An electronics box on the side of a robot's column needs a seal between its flat back plate and its cover. The cover is a tray of 2 mm sheet whose bare edge faces the plate. That edge forms a rectangle 214 × 222 mm over the outside.

Four posts stop the cover with its edge 4 mm from the plate. They stand at (±94, ±98) mm from the plate's centre and are hexagons 7 mm across flats. The plate itself is 224 × 232 mm with 6 mm corners. Only four M4 screws, one per post, pull the cover down, so the seal has to yield easily.

Expect fine dust, 0 to 45 °C and constant shaking. The cover is opened for service, and the seal should stay on the plate. Yearly need: 400.

A thin sheet edge pressed by four small screws calls for something much softer than solid rubber. Closed-cell foam lets the edge sink in with little force and doesn't soak up moisture. At 6 mm thick it is squeezed to the 4 mm gap, by a third, which also takes up a slightly uneven folded edge.

The ring is 12 mm wide: 224 × 232 mm outside, level with the plate, and 200 × 208 mm inside. The 2 mm edge lands in its middle with 5 mm of foam on either side, so a cover that sits a little off still seals. The inner edge passes the posts with about 2 mm to spare.

There are no screw holes, because the screws go into the posts inside the ring. It is glued to the plate, so it stays put when the cover comes off. A steel-rule die cuts the plain ring from sheet.

CAD program (FreeCAD, mm):

```python
"""Box gasket."""

import FreeCAD as App
import Part
from FreeCAD import Vector

BOX = (214, 222)
BOX_RIM = 5
BOX_FOAM = 6
BOX_RING = (BOX[0] + 2 * BOX_RIM, BOX[1] + 2 * BOX_RIM, 6), (BOX[0] - 14, BOX[1] - 14, 4)


def rounded_box(width, depth, radius):
    box = Part.makeBox(width, depth, BOX_FOAM, Vector(-width / 2, -depth / 2, 0))
    corners = [e for e in box.Edges if e.BoundBox.ZLength > BOX_FOAM / 2]
    return box.makeFillet(radius, corners)


gasket = rounded_box(*BOX_RING[0]).cut(rounded_box(*BOX_RING[1]))

result = gasket
Part.show(result)
```
